- Needed: 270 a year, nine per aircraft.
- Eight of them each hold a point of a plastic side panel off a welded steel frame. The frame tube is 25 mm wide with a wall of 1.2 to 1.5 mm, and its face is parallel to the panel. At four of the eight the point lies up to 2.9 mm off the tube's midline.
- From the tube's face to the back of the panel stack is 15.7 mm.
- An M6 screw comes from outside, square to the panel, and reaches 12.3 mm past the back of the stack. It runs in a steel collar of 9 mm outside diameter, which must land on this part.
- The ninth stands under a lower frame tube and takes an aerial's M6 stud, 10 mm long.
- Load: about 150 N of pull from downwash on the panel.
- Outdoors, with vibration; the panel comes off for service.

The tube wall is too thin to hold a thread that is undone at every service, so the thread goes into a solid boss welded to the tube. S355 welds readily to a steel frame.

It is a plain turned piece, 14 mm in diameter and 15.7 mm long, with both ends square because tube and panel are parallel. On the midline of a 25 mm tube that leaves 5.5 mm each side for the weld. At the four points that lie off it, 2.6 mm is left on the near side, still room for a 1.5 mm fillet. The M6 thread runs right through, with 4 mm of steel round it. The screw engages 12.3 mm, two diameters, far more than 150 N asks.

The outer end gives the 9 mm collar a flat steel seat, so tightening the screw does not squeeze the plastic. Chamfers of 0.5 mm lead the screw in. The same length takes the 10 mm aerial stud, so one piece serves all nine places.

CAD program (FreeCAD, mm):

```python
"""Upper boss."""

import math

import FreeCAD as App
import Part
from FreeCAD import Vector

LEAN = 14  # the sides lean in toward the deck
DECK_Z = 1068
DECK_HALF = 207  # where the sides' planes meet the deck
LEAD_IN = 0.5  # chamfer on seats, spigots and shaft ends


def cos(degrees):
    return math.cos(math.radians(degrees))


def tan(degrees):
    return math.tan(math.radians(degrees))


SKIN = 2
BOND = 0.1
LATTICE, INFILL = 3, 1.5


def half_width(z):
    return DECK_HALF + (DECK_Z - z) * tan(LEAN)


TUBE = 30
WEB = 25
TOP_Y = 183
TOP_Z = 1035
LOW_Z = 425
TRUSS_TOP, TRUSS_FOOT = TOP_Z - TUBE / 2, LOW_Z + TUBE / 2
LOW_Y = TOP_Y + (TRUSS_TOP - TRUSS_FOOT) * tan(LEAN)
TRUSS_N = (LOW_Y - half_width(TRUSS_FOOT)) * cos(LEAN)  # the truss's middle plane, below the side's face
BOSS_D = 14
SKIN_DEPTH = SKIN + LATTICE + INFILL + 2 * BOND
UPPER_BOSS_L = -TRUSS_N - WEB / 2 - SKIN_DEPTH

piece = Part.makeCylinder(BOSS_D / 2, UPPER_BOSS_L)
piece = piece.cut(Part.makeCylinder(6 / 2, UPPER_BOSS_L))
rims = [e for e in piece.Edges if isinstance(e.Curve, Part.Circle)]
piece = piece.makeChamfer(LEAD_IN, rims)

result = piece
Part.show(result)
```
